A robot mower drives nose first onto its station's tongue, 12 mm high, and this part guides the tongue in when it arrives up to 20 mm to one side or 5 mm high or low, and carries the two charging contacts. From the port's centre, with depths behind its front face, each contact's foot lies across the travel at 22.5 mm and is held by a 2.9 mm screw 21 mm to the side, its tail goes back 12 mm to the side, and its wing, 7 mm wide and 0.5 mm thick, stands 9 mm forward 29 mm to the side, so that the tongue's springs press on faces 58 mm apart. Two bosses of the housing for 4.2 mm screws end 9 mm deep and 67 mm to each side, the housing wall lies 35 mm deep, the port stands in rain and sun at 25 V and 2 A, and 60,000 are made a year.

The port has to catch, guide and insulate, so it is one plastic funnel with a pocket behind. The mouth is 113 x 27 mm and narrows over 12.5 mm to a throat of 57 x 15 mm. That covers the 20 mm and 5 mm errors. The depth is short for the width: the side faces lean only 24° from square, so the tongue slides inward only while friction stays below 12.5 / 28 = 0.45. Docking tests must confirm it.

The wings stand at 29 mm from the centre and end 1 mm behind the throat's entrance. A plain throat wide enough for them, 62 mm, would guide the tongue's edge only to 31 mm, so a tongue that slides in from one side would run up to 2 mm over a wing's end and could bend it. So each wing stands in a groove of the narrower throat's side, with more than 1 mm outside it. The groove leaves a rib above and a rib below the wing, at least 8 mm apart, and the funnel's side faces run on to these ribs. They hold the tongue's edge at 28.5 mm, 0.5 mm short of the wing's face. With its draft the throat is 56.2 mm wide at the back, so the tongue's body may be at most 56 mm wide, and only its springs touch the wings. Its edges may be rounded by 3 mm at most, or they sink between the ribs. The tongue can lie 1.5 mm high or low in the throat, so its springs may be at most 8 - 2 x 1.5 = 5 mm wide, or they ride on the ribs and miss the wings. Bosses behind the back wall take the contact screws, and slots beside them pass the tails. The bosses end 32.1 mm deep, 2.9 mm short of the housing. Two hollow posts reach back to the housing's bosses, with the screw heads sunk in them.

ASA stands sun and rain and insulates the contacts. Funnel, grooves, slots, bosses and posts all lie along the travel, so the moulding tool opens that way without slides.

The model, in FreeCAD:

```python
"""Charging port. x points forward out of the mouth, y to the left and z up, from the mower's origin:
the port's centre is at y = 0, z = 132.5, and its front face at x = 468.5."""

import math
import FreeCAD as App
import Part
from FreeCAD import Vector

WALL = 3.5                  # under the heads of the posts' screws
DRAFT = 1.5
LARGE = (9, 3.3, 4.6)       # 4.2 mm
SMALL = (6.2, 2.3, 3.3)     # 2.9 mm
POST = (14.6, 9.4)          # hollow posts, with a screw sunk in each: outside, inside
SLOT_Z = 132.5
SLOT = (-56.5, 56.5, SLOT_Z - 13.5, SLOT_Z + 13.5, 7)   # nose slot: y, y, z, z, corner
THROAT = (-28.5, 28.5, SLOT_Z - 7.5, SLOT_Z + 7.5, 1)    # keeps the tongue's body off the contacts' wings
GROOVES = (-31, 31, SLOT_Z - 4.2, SLOT_Z + 4.2, 0.5)    # for both wings, as one slot across the throat
PORT_X = (468.5, 456, 446)      # mouth, throat, back
CONTACT_Y = (12, 21, 29)
PORT_SCREW_X, PORT_SCREWS = 459.5, [(67, SLOT_Z), (-67, SLOT_Z)]


def panel(box, z=0, grow=0):
    """A rectangle x0, x1, y0, y1 with round corners, grown on all sides."""
    x0, x1, y0, y1, r = box
    x0, x1, y0, y1, r = x0 - grow, x1 + grow, y0 - grow, y1 + grow, max(r + grow, 0.5)
    corners = [(x1 - r, y1 - r, 0), (x0 + r, y1 - r, 90), (x0 + r, y0 + r, 180), (x1 - r, y0 + r, 270)]
    arcs = [Part.makeCircle(r, Vector(x, y, z), Vector(0, 0, 1), a, a + 90) for x, y, a in corners]
    edges = []
    for arc, following in zip(arcs, arcs[1:] + arcs[:1]):
        edges += [arc, Part.makeLine(arc.Vertexes[-1].Point, following.Vertexes[0].Point)]
    return Part.Wire(edges)


def pad(box, z0, z1, grow=0, draft=DRAFT):
    """A drafted pad or pocket, widest at z0."""
    wide, narrow = panel(box, z0, grow), panel(box, z1, grow - abs(z1 - z0) * math.tan(math.radians(draft)))
    return Part.makeLoft([wide, narrow], True, True)


def cones(places, z0, z1, d0, d1=None):
    """Pins from z0 to z1 at each place."""
    way = Vector(0, 0, 1 if z1 > z0 else -1)
    seats = [Vector(p[0], p[1], z0) for p in places]
    if d1 is None or d1 == d0:
        return [Part.makeCylinder(d0 / 2, abs(z1 - z0), seat, way) for seat in seats]
    return [Part.makeCone(d0 / 2, d1 / 2, abs(z1 - z0), seat, way) for seat in seats]


def bosses(places, tip, root, d):
    """Round bosses, d across at the tip, with a degree of draft."""
    return cones(places, tip, root, d, d + abs(root - tip) * 0.035)


def pilots(places, mouth, end, d):
    """Cored holes, d across at the mouth, with half a degree of draft; here they run right through their bosses."""
    return cones(places, mouth, end, d, d - abs(end - mouth) * 0.018)


def posts(part, places, seat, root):
    """Hollow posts that rise from a wall at root; a screw goes in at the root, here from the port's front, and its head bears WALL short of the seat."""
    way = 1 if seat > root else -1
    part = part.fuse(bosses(places, seat, root, POST[0])).removeSplitter()
    part = part.cut(bosses(places, seat - way * WALL, root - way * 2.5, POST[1]))
    return part.cut(cones(places, seat - way * 4, seat + way, LARGE[2]))


def port_body(depth=0):
    """The funnel and pocket of the charging port, grown by depth."""
    mouth, throat, back = PORT_X
    return Part.makeLoft([panel(box, x, grow) for box, x, grow in
                          ((SLOT, mouth, depth * 1.5), (THROAT, throat - depth * 0.6, depth), (THROAT, back - depth, depth - 0.4))], True, True)


# drawn lying on XY, with the mouth up
mouth, _, back = PORT_X
tail, screw, _ = CONTACT_Y
places = [(y, SLOT_Z) for y in (screw, -screw)]
port = port_body(2.4)
port = port.fuse(pad(GROOVES, mouth - 11, back - 2.4, grow=2.2, draft=1)).removeSplitter()     # walls round the grooves
port = port.fuse(pad((-75.5, 75.5, SLOT_Z - 9, SLOT_Z + 9, 8), mouth, mouth - 2.5)).removeSplitter()
port = port.cut(port_body())
port = port.cut(pad(GROOVES, mouth - 11, back, draft=1))           # leaves a rib above and below each wing
port = posts(port, PORT_SCREWS, PORT_SCREW_X, mouth - 1)
port = port.fuse(bosses(places, back - 9.6, back - 1, SMALL[0])).removeSplitter()
port = port.cut(pilots(places, back, back - 9.7, SMALL[1]))
for y in (tail, -tail):
    port = port.cut(pad((y - 1.2, y + 1.2, SLOT_Z - 4, SLOT_Z + 4, 0.5), back + 1, back - 3))

# turned so that the mouth looks along x
result = port.removeSplitter().rotated(Vector(0, 0, 0), Vector(1, 1, 1), 120)
Part.show(result)
```
